Needed 1,000 times a year, this gear takes the drive for a robot's wrist tilt from a 17-tooth pinion of module 0.8, 27.2 mm away, to a 9.98 mm shaft with a 3 x 3 x 14 mm key. Zero is the face of the shaft's thrust bearing, on whose inner ring the gear is clamped by an M8 nut; the pinion's teeth run from 6 to 17 mm above zero, a fixed keeper plate with a 28 mm hole fills the first 5 mm, and two screw heads, 8.5 mm across and 54 mm apart, rise from it to 10 mm. The gear turns in a 44 mm bore of the housing, on the shaft's axis, whose wall is cut away for the pinion and the screw heads. It runs in grease at up to 1,400 rpm and passes 8.2 N m at peak.

The centre distance gives 27.2 x 2/0.8 = 68 teeth in all, so this gear has 51. At 42.4 mm across the tips it turns between the keeper's screw heads with about 1.5 mm to spare, and clears what is left of the bore's wall by 0.8 mm. The toothed rim can therefore sit low, from 7 to 17 mm, level with the pinion and 2 mm above the keeper.

An 18 mm hub reaches down through the keeper's hole to the bearing's inner ring, so the nut clamps a straight column of steel 17 mm long.

The peak tooth force is 8.2/0.0204 = 400 N. On small teeth with a 10 mm face, that calls for hard flanks. The gear is turned from 16MnCr5, broached for the key, hobbed and case-hardened. The 10 mm bore is ground last, to centre the teeth on the shaft.

The model, in FreeCAD:

```python
"""J5 wheel."""

import math

import FreeCAD as App
import Part
from FreeCAD import Vector

MODULE, TEETH, BACKLASH = 0.8, 51, 0.04
WHEEL_BORE = 10
Z_AXIS = Vector(0, 0, 1)


def polar(r, angle):
    return r * math.cos(math.radians(angle)), r * math.sin(math.radians(angle))


def half_section(points):
    """Corners (diameter, z) or (diameter, z, chamfer) of a turned section, as (radius, z) with the chamfers cut."""
    corners = [(Vector(p[0] / 2, p[1], 0), p[2] if len(p) > 2 else 0) for p in points]
    out = []
    for (a, _), (b, size), (c, _) in zip(corners[-1:] + corners, corners, corners[1:] + corners[:1]):
        out += [b + (a - b).normalize() * size, b + (c - b).normalize() * size] if size else [b]
    return [(p.x, p.y) for p in out]


def turned(points, angle=0):
    """Revolves a turned section about the z axis, with its seam at the given angle."""
    corners = [Vector(*polar(r, angle), z) for r, z in half_section(points)]
    section = Part.Face(Part.makePolygon(corners + corners[:1]))
    return section.revolve(Vector(0, 0, 0), Z_AXIS, 360)


def cut_teeth(shape, module, teeth, z0, z1):
    """Cuts the gaps between 20 degree involute teeth; the first tooth lies on +x."""
    pitch, root, tip = module * teeth / 2, module * (teeth / 2 - 1.25), module * (teeth / 2 + 1.2)
    base = pitch * math.cos(math.radians(20))

    def involute(r):
        pressure = math.acos(base / r)
        return math.degrees(math.tan(pressure) - pressure)

    half = 90 / teeth + math.degrees(BACKLASH * module / 2 / pitch) - involute(pitch)
    radii = [root + (tip - root) * k / 4 for k in range(5)]
    one, other = ([Vector(*polar(r, 180 / teeth + side * (half + involute(r))), z0) for r in radii]
                  for side in (1, -1))
    flanks = []
    for points in (one, other):
        curve = Part.BSplineCurve()
        curve.interpolate(points)
        flanks.append(curve.toShape())
    gap = Part.Face(Part.Wire([flanks[0], Part.makeLine(one[-1], other[-1]),
                               flanks[1], Part.makeLine(other[0], one[0])]))
    cutter = gap.extrude(Vector(0, 0, z1 - z0))
    return shape.cut([cutter.rotated(Vector(0, 0, 0), Z_AXIS, 360 * k / teeth) for k in range(teeth)])


KEYS = {10: (3, 3, 14)}  # DIN 6885 A, by the shaft


def keyway_top(shaft):
    return shaft / 2 + 0.4 * KEYS[shaft][1] + 0.2


def cut_keyway(shape, shaft, z0, z1):
    width = KEYS[shaft][0]
    return shape.cut(Part.makeBox(keyway_top(shaft), width, z1 - z0, Vector(0, -width / 2, z0)))


def tip_d(module, teeth):
    return module * (teeth + 2)


WHEEL_HUB = 17
z0, z1 = 7, 17
tip = tip_d(MODULE, TEETH)

# The seam lies in a tooth gap and in the keyway, so that it splits no tooth
gear = turned([(WHEEL_BORE, 0, 0.3), (18, 0, 0.3), (18, z0), (tip, z0), (tip, z1, 0.3), (WHEEL_BORE, WHEEL_HUB, 0.3)],
              180 / TEETH)
gear = cut_keyway(gear, WHEEL_BORE, 0, WHEEL_HUB)
gear = cut_teeth(gear, MODULE, TEETH, z0, z1)

result = gear
Part.show(result)
```
